This piece forms the back and both sides of a wall-mounted switchgear enclosure. Depths are from the wall, other positions from the middle, in mm.
- M8 wall bolts at ±277.5, ±477.5.
- Gear studs at ±262.5, ±462.5 carry 1,590 N together; their 550 x 950 plate enters from the front.
- Earth studs inside the sides: depth 192, height -395 left, 395 right.
- End walls 597.4 wide, outer faces at ±500, front frames mitred at 45°.
- Door: inside face at depth 248.5, returns reaching back to 230. Its foam bead, centred at ±283, closes to 3.9.
- Hinges on either side: pins at ±291.8, depth 238.5; the returns sweep a radius of 10.2 about them. M5 screw pairs, 52 apart at ±291, adjust by 1; their centres are at heights 350.75 and -349.25, and at -74.25 right or 75.75 left.
- IP66 hosing, IK10 knocks. Plugs close the spare hinge holes; rubber pads behind the gutter seal those in use, and sealing washers the wall bolts.
- 20,000 a year.

The shell has to hang on four bolts, seal against a door and take hinges on either hand. I fold it from one blank of 1.2 mm DC01 steel, cut from coil and later powder coated, so the long back corners have no seam.

The front of each side turns in 21 mm as a gutter floor, then forward as a lip, then 7 mm back outwards as a sealing face. That face lies 244.6 mm from the wall, which leaves the bead its 3.9 mm. The floor lies at 227 mm. It clears the shut door's return by 3 mm, and its sweep by 11.5 - 10.2 = 1.3 mm. Between the lips, 558 mm is open for the 550 mm plate. The gutters' ends are mitred to meet the end walls.

Both gutters are pierced, for either hand. Their 7 mm holes let M5 screws shift by 1 mm. The 10 mm wall holes lie 21 mm from the gear studs, so the load crosses little sheet.

The part in FreeCAD (millimetres):

```python
"""Body. Back and both sides, with their gutters. y = 0 is the front of the gutters' floor, and the wall is at y = 227."""

import FreeCAD as App
import Part
from FreeCAD import Vector

WIDTH, HEIGHT, DEPTH, BACK = 600, 1000, 250, 227
BODY_T, GUTTER, LIP_RETURN = 1.2, 21, 7
WALL_HOLE, WALL_HOLES = 10, (555, 955)  # for M8 wall bolts
BEND = 2 * BODY_T
DOOR_W = 598
DOOR_T = 1.5
FRONT = BACK - DEPTH
INSIDE = FRONT + DOOR_T
GASKET_GAP = 3.9
LIP_Y = INSIDE + GASKET_GAP
HINGE_Z = (-350, -75, 350)
LEAF_T = 2.5
END_PLAY = 1.5
BUSH_D = 6
SEAT_X, SEAT_PITCH, SEAT_HOLE = 291, 52, 7  # holes in both gutters, in which the body leaves can be shifted by 1
PIN_X = DOOR_W / 2 - DOOR_T - LEAF_T - BUSH_D / 2 - 0.2
LEAF_SCREWS = [(SEAT_X - PIN_X, s * SEAT_PITCH / 2) for s in (-1, 1)]
SEATS = [(hand * SEAT_X, hand * z + END_PLAY / 2 + up) for hand in (1, -1) for z in HINGE_Z for _, up in LEAF_SCREWS]


def bent_strip(corners, t):
    """The inside radius of each bend is one thickness."""
    radius = 1.5 * t  # of the centre line, whose bends are all square
    points = [Vector(x, y, 0) for x, y in corners]
    ways = [(b - a).normalize() for a, b in zip(points, points[1:])]
    up = Vector(0, 0, 1)
    sides, starts, ends = [], [], []
    for offset in (t / 2, -t / 2):
        side = []
        start = points[0] + up.cross(ways[0]) * offset
        starts.append(start)
        for corner, a, b in zip(points[1:-1], ways, ways[1:]):
            centre = corner + (b - a) * radius
            p1 = corner - a * radius + up.cross(a) * offset
            p2 = corner + b * radius + up.cross(b) * offset
            middle = centre + (a - b).normalize() * (p1 - centre).Length
            side.append(Part.LineSegment(start, p1).toShape())
            side.append(Part.Arc(p1, middle, p2).toShape())
            start = p2
        end = points[-1] + up.cross(ways[-1]) * offset
        side.append(Part.LineSegment(start, end).toShape())
        ends.append(end)
        sides.append(side)
    left, right = sides
    first = Part.LineSegment(starts[1], starts[0]).toShape()
    last = Part.LineSegment(ends[0], ends[1]).toShape()
    return Part.Face(Part.Wire(left + [last] + right[::-1] + [first]))


def gutter_line():
    """Centre line (inset from the wall's outside, y) through gutter floor, lip and sealing face."""
    m = BODY_T / 2
    return [(m, m), (GUTTER - m, m), (GUTTER - m, LIP_Y + m), (GUTTER - LIP_RETURN, LIP_Y + m)]


def body_line():
    m = BODY_T / 2
    return [(WIDTH / 2 - m, BACK - m)] + [(WIDTH / 2 - u, y) for u, y in gutter_line()]


x, z = WIDTH / 2, HEIGHT / 2
section = bent_strip([(-u, y) for u, y in reversed(body_line())] + body_line(), BODY_T)
body = section.translated(Vector(0, 0, -z)).extrude(Vector(0, 0, HEIGHT))

# mitres
mitre = [(x - GUTTER, z - GUTTER + BEND), (x - GUTTER + BEND, z - GUTTER + BEND), (x - BEND, z - BEND), (x - BEND, z), (x - GUTTER, z)]
cuts = []
for sx in (1, -1):
    for sz in (1, -1):
        corners = [Vector(sx * u, BEND, sz * v) for u, v in mitre]
        profile = Part.Face(Part.makePolygon(corners + corners[:1]))
        cuts.append(profile.extrude(Vector(0, LIP_Y - BEND, 0)))
        wall_hole = Vector(sx * WALL_HOLES[0] / 2, BACK - BODY_T, sz * WALL_HOLES[1] / 2)
        cuts.append(Part.makeCylinder(WALL_HOLE / 2, BODY_T, wall_hole, Vector(0, 1, 0)))
for u, v in SEATS:
    cuts.append(Part.makeCylinder(SEAT_HOLE / 2, BODY_T, Vector(u, 0, v), Vector(0, 1, 0)))

result = body.cut(cuts)
Part.show(result)
```
